- A drone stands on legs, and each has a carbon rod that carries the load. This block holds the rod's upper end inside the boom's tube.
- Tube: 30 mm bore, 1 mm wall, horizontal.
- Rod: 8 mm outside, 4 mm inside. It enters from below through a close hole in the tube, leans 11° along the tube and crosses the tube's axis, which is the datum. Its end is 11.4 mm past the axis.
- Three motor wires of 3.5 mm must pass along the tube, to one side of the rod: port in one boom, starboard in the other.
- Load: a 15 kg aircraft landing at 2 g on two legs, 147 N up each rod.
- It goes in from the tube's end. Needed: 300 a year.

The rod needs a floor to stand on and support along its length, while the wires need a way past. I print a short cylinder in ASA, since a leaning blind hole and side channels would cost several set-ups in metal.

It is 29.8 mm across, which leaves 0.1 mm all round for glue, and 24 mm long, so the leaning rod stays inside it.

The rod's hole is 8.2 mm and blind, with about 3 mm of ASA over the rod's end. The rod presses there with 147 N on 38 mm², or 3.9 MPa, and the tube's wall backs the block.

A 9 mm channel, open to the outside, runs along each side. It takes the three wires and leaves 2.7 mm of wall beside the rod. Two channels make the block symmetrical, so one part fits both booms. It is printed standing on its end, and the lying hole is then drilled round with an 8.2 mm drill ground flat at its end, down to the printed floor. A pointed drill would cut a cone 2.5 mm deep there, and the rod would bear only on its outer edge.

The model, in FreeCAD:

```python
"""Leg block. Bonded in the tube: the leg's rod stands on the floor of its hole, and the wires pass at its sides. y points up."""

import math

import FreeCAD as App
import Part
from FreeCAD import Vector

PLAY = 0.2  # in laser-cut, routed and printed holes
LEG_ROD_D = 8
LEG_ROD_FOOT = (399, 5)
LEG_ROD_RAKE = 11
LEG_ROD_LENGTH = 208
LEG_BLOCK_LENGTH, LEG_BLOCK_WIRE_X, LEG_BLOCK_WIRE_D = 24, 11.3, 9
BOOM_Y = 450
BOOM_Z = 198
NUT_BLOCK_D = 29.8
FORWARD = App.Rotation(Vector(1, 0, 0), 90)
LEG_ROD = App.Placement(
    Vector(0, LEG_ROD_FOOT[0] - BOOM_Y, LEG_ROD_FOOT[1] - BOOM_Z),
    App.Rotation(Vector(1, 0, 0), LEG_ROD_RAKE),
)  # in the boom's frame


def on_leg_rod(z):
    """On the rod's axis, so far over the boom's."""
    along = (z - LEG_ROD.Base.z) / math.cos(math.radians(LEG_ROD_RAKE))
    return LEG_ROD * App.Placement(Vector(0, 0, along), App.Rotation())


LEG_BLOCK = App.Placement(Vector(0, on_leg_rod(0).Base.y, 0), FORWARD)  # in the boom's frame

bottom = -LEG_BLOCK_LENGTH / 2
leg_block = Part.makeCylinder(NUT_BLOCK_D / 2, LEG_BLOCK_LENGTH, Vector(0, 0, bottom))

# Wire slots, open at the sides
r = LEG_BLOCK_WIRE_D / 2
x_in, x_out = LEG_BLOCK_WIRE_X, LEG_BLOCK_WIRE_X + 10
arc = Part.Arc(
    Vector(x_in, r, bottom),
    Vector(x_in - r, 0, bottom),
    Vector(x_in, -r, bottom),
).toShape()
sides = Part.makePolygon([
    Vector(x_in, -r, bottom),
    Vector(x_out, -r, bottom),
    Vector(x_out, r, bottom),
    Vector(x_in, r, bottom),
])
slot = Part.Face(Part.Wire([arc] + sides.Edges)).extrude(Vector(0, 0, LEG_BLOCK_LENGTH))
leg_block = leg_block.cut(slot)
leg_block = leg_block.cut(slot.mirror(Vector(0, 0, 0), Vector(1, 0, 0)))

# Hole for the rod
rod = Part.makeCylinder((LEG_ROD_D + PLAY) / 2, LEG_ROD_LENGTH)
rod.Placement = LEG_BLOCK.inverse() * LEG_ROD
leg_block = leg_block.cut(rod)

result = leg_block
Part.show(result)
```
